Along one side of a magnet rail we need a wall that keeps the magnets in line and gives the carriage somewhere to land. When the carriage warms up it sinks, and its plastic skids must never touch the magnets.

The rail's bed is 1,620 mm long, 43 mm wide and 14 mm thick, with magnets 25 mm high standing on it. Eleven M5 screws come sideways through the bed, 7 mm above its underside, and project 7 mm. The first is 18 mm from one end and the rest follow at 153 mm. The skids are 72 mm wide and centred on the rail. Eight of them share 84 kg, half of it on this side.

The ends stand free, where hands reach. Two a year, one for each rail.

Bed and magnets are 14 + 25 = 39 mm high, so the strip is 40 mm high. The skids then land on it 1 mm above the magnets.

The skids reach 36 mm from the rail's middle and the bed 21.5 mm. A 10 mm thick strip ends at 31.5 mm, fully under the skid. It also gives the screws a through thread longer than the 7 mm they project, so the rail needs no nuts on its outside. Each skid puts only about 50 N on it.

6061 flat bar is not pulled by the magnets. It is sawn to length, and drilled and tapped in a jig. Both sawn ends get a 0.3 mm bevel by hand, since people touch them.

The model, in build123d:

```python
"""Outer strip."""

from build123d import *

MAGNET_GAP = 0.5
Y_MAGNET, Y_MAGNETS, BED_T, STRIP_T = (40, 14, 25), 40, 14, 10  # three rows: the outer two are magnetised toward the middle one, and that upward
Y_RAIL_L = Y_MAGNETS * (Y_MAGNET[0] + MAGNET_GAP)
Y_RAIL_H = BED_T + Y_MAGNET[2]
STRIP_H = Y_RAIL_H + 1  # the skids land on the strips, never on the magnets
STRIP_SCREWS = [792 - 153 * k for k in range(11)]
METRIC = {3: (0.5, 3.4, 6.5), 4: (0.7, 4.5, 8), 5: (0.8, 5.5, 10), 6: (1, 6.6, 11), 8: (1.25, 9, 14), 10: (1.5, 11, 18), 12: (1.75, 13.5, 20), 16: (2, 17.5, 26)}
BACK = Vector(0, 1, 0)
UP = Vector(0, 0, 1)
STANDS = (Align.CENTER, Align.CENTER, Align.MIN)
EDGE_BREAK = 0.3
HOLE_TABLE = []


def at(point, z_dir=UP, x_dir=None):
    return Location(Plane(origin=point, x_dir=x_dir, z_dir=z_dir))


def outline(points):
    """A half section of radii and heights, to revolve about z."""
    return Face(Wire.make_polygon([(r, 0, z) for r, z in points]))


def sink(points, along, wall, **entry):
    cutter = Solid.revolve(outline([(0, 0), *[(r, -z) for r, z in wall]]), 360, Axis.Z)
    with Locations(*[at(p, -along) for p in points]):
        add(cutter, mode=Mode.SUBTRACT)
    HOLE_TABLE.extend({"at": tuple(Vector(p)), "along": tuple(along), **entry} for p in points)


def tap(points, along, m, depth, blind=0, pitch=None, flat=False):
    """Tapped holes, drawn at the major diameter; blind: the depth of the tap drill, to its point unless flat."""
    pitch = pitch or METRIC[m][0]
    core = round(m - pitch + 0.01, 1)
    floor = [(core / 2, depth), (core / 2, blind), (0, blind + (0 if flat else 0.3 * core))] if blind else [(0, depth)]
    sink(points, along, [(m / 2, 0), (m / 2, depth), *floor], d=core, depth=blind or depth, tap=m, tap_depth=depth, pitch=pitch, blind=bool(blind), flat=flat)


def break_ends(bar, axis):
    """Bevels both sawn ends of a bar or tube that stand free."""
    ends = bar.faces().filter_by(axis).sort_by(axis)
    chamfer(ends[0].edges() + ends[-1].edges(), EDGE_BREAK)


with BuildPart() as strip:
    Box(Y_RAIL_L, STRIP_T, STRIP_H, align=STANDS)
    break_ends(strip, Axis.X)
    tap([(x, -STRIP_T / 2, BED_T / 2) for x in STRIP_SCREWS], BACK, 5, STRIP_T)

result = strip.part
```
